Lifting propeller of a toy quadcopter, turning clockwise seen from above. The craft uses two of these and two of the opposite hand: 400,000 of these a year.
- Heights from the floor, mm. The motor can ends at z = 18.6; its plain round shaft, 0.8 in diameter, ends at z = 23.2 with a chamfer of 0.15 x 45°.
- The shaft rises through a 3.7 hole in a cap that ends at z = 19.7.
- The canopy under part of the disc is up to z = 20.45.
- Neighbouring shafts are 33.3 away. A guard leaves a radius of 16.6 free from z = 22 upward, and less below.
- Lift: 3.25 g in hover near 30,000 rpm, about 8 g at 45,000 rpm, where the motor gives 0.26 mN m. Stall torque is 0.7 mN m.
- It hits walls and floors, and is changed by hand without tools.
- The user must be able to tell the two hands apart.

Neighbours and guard limit the diameter. At 31 mm the discs clear each other by 2.3 mm and the guard by about 1.1 mm.

Two blades, moulded in PA6 to survive knocks, twist from 26° at the root to 11° at the tip, with 4.2 mm of width at mid-span. They are 0.65 mm thick, so that the nylon fills them, and 0.3 mm at the edges. They turn at z = 22.6, above the canopy.

The round shaft offers no flat, so friction does all the driving: at stall, 0.7 mN m / 0.4 mm = 1.75 N. The bore is 0.75 ± 0.03 mm over 1.2 mm, always at least 0.02 mm tight, and needs gauging. Below it a 0.82 mm guide keeps the hub straight as it goes on. A cone stops on the shaft's tip, which leaves the hub 0.7 mm above the can.

One pip under each blade marks the clockwise hand.

The part in CadQuery (millimetres):

```python
"""Propeller CW."""

import math
import cadquery as cq

PROP_D = 31
HUB_Z, HUB_TOP_Z = 19.3, 25.0
HUB_D, HUB_TIP_D, STEM_D, HEAD_Z = 3.0, 1.2, 2.7, 21.9
PROP_BORE_D = 0.75
PROP_GRIP_L = 1.2
PROP_GUIDE_D = 0.82
PROP_VENT_D = 0.5
BLADE_Z = 22.6
BLADE_T, BLADE_EDGE = 0.65, 0.3  # thick enough to fill in nylon
BLADE = [(1.0, 1.6, 26), (2.5, 2.3, 26), (4, 3.1, 24), (6, 3.9, 20), (8, 4.2, 17), (10, 4.2, 15), (12, 4.0, 13), (13.5, 3.4, 12),
         (14.6, 2.5, 11), (15.2, 1.5, 11), (PROP_D / 2, 0.6, 11)]  # radius, width in plan, blade angle
PIP_D, PIP_H = 0.7, 0.2
BLADE_PIP_R = 3.5
MOTOR_L = 12.6
MOTOR_Z = 6.0
SHAFT_OUT = 4.6


def tan(degrees):
    return math.tan(math.radians(degrees))


def pip(z, root):
    """A pip that hangs from a face at z, and reaches into it by root."""
    return turned([(0, z - PIP_H), (PIP_D / 2 - 0.1, z - PIP_H), (PIP_D / 2, z + root), (0, z + root)])


def turned(points):
    """The solid that a profile of (radius, height) sweeps about z."""
    return cq.Workplane("XZ").polyline(points).close().revolve(360, (0, 0, 0), (0, 1, 0))


def blade(hand):
    """A twisted blade along +x. hand is 1 if it turns anticlockwise seen from above, and -1 if clockwise."""
    sections = []
    for r, width, angle in BLADE:
        half, lift = width / 2, hand * width / 2 * tan(angle)
        thick = min(BLADE_T, BLADE_EDGE + width / 5)
        swell = thick - BLADE_EDGE
        top, bottom = BLADE_Z + BLADE_EDGE / 2, BLADE_Z - BLADE_EDGE / 2
        section = (
            cq.Workplane("YZ", origin=(r, 0, 0))
            .moveTo(-half, top - lift)
            .threePointArc((0, top + 0.8 * swell), (half, top + lift))
            .lineTo(half, bottom + lift)
            .threePointArc((0, bottom - 0.2 * swell), (-half, bottom - lift))
            .close()
        )
        sections.append(section.val())
    return cq.Workplane(obj=cq.Solid.makeLoft(sections))


dome_z = HUB_TOP_Z - math.sqrt(HUB_D ** 2 - HUB_TIP_D ** 2) / 2
prop = (
    cq.Workplane("XZ")
    .moveTo(0, HUB_TOP_Z)
    .lineTo(0, HUB_Z)
    .lineTo(STEM_D / 2 - 0.04, HUB_Z)
    .lineTo(STEM_D / 2, HEAD_Z - 0.2)
    .lineTo(HUB_D / 2, HEAD_Z)
    .lineTo(HUB_D / 2, dome_z)
    .tangentArcPoint((HUB_TIP_D / 2, HUB_TOP_Z), relative=False)
    .close()
    .revolve(360, (0, 0, 0), (0, 1, 0))
)

cw_blade = blade(-1)
prop = prop.union(cw_blade).union(cw_blade.rotate((0, 0, 0), (0, 0, 1), 180))

blade_pip = pip(BLADE_Z - BLADE_EDGE / 2, 0.35)
for x in (BLADE_PIP_R, -BLADE_PIP_R):
    prop = prop.union(blade_pip.translate((x, 0, 0)))

# The bore guides the shaft, grips its last part, and ends in a cone that stops on its tip, clear of the can
guide, bore, vent, tip_z = PROP_GUIDE_D / 2, PROP_BORE_D / 2, PROP_VENT_D / 2, MOTOR_Z + MOTOR_L + SHAFT_OUT
stop_z = tip_z - bore + vent
result = prop.cut(turned([
    (0, HUB_Z), (guide + 0.15, HUB_Z), (guide, HUB_Z + 0.3), (guide, stop_z - PROP_GRIP_L - 0.1), (bore, stop_z - PROP_GRIP_L),
    (bore, stop_z), (vent, tip_z), (vent, HUB_TOP_Z), (0, HUB_TOP_Z),
]))
```
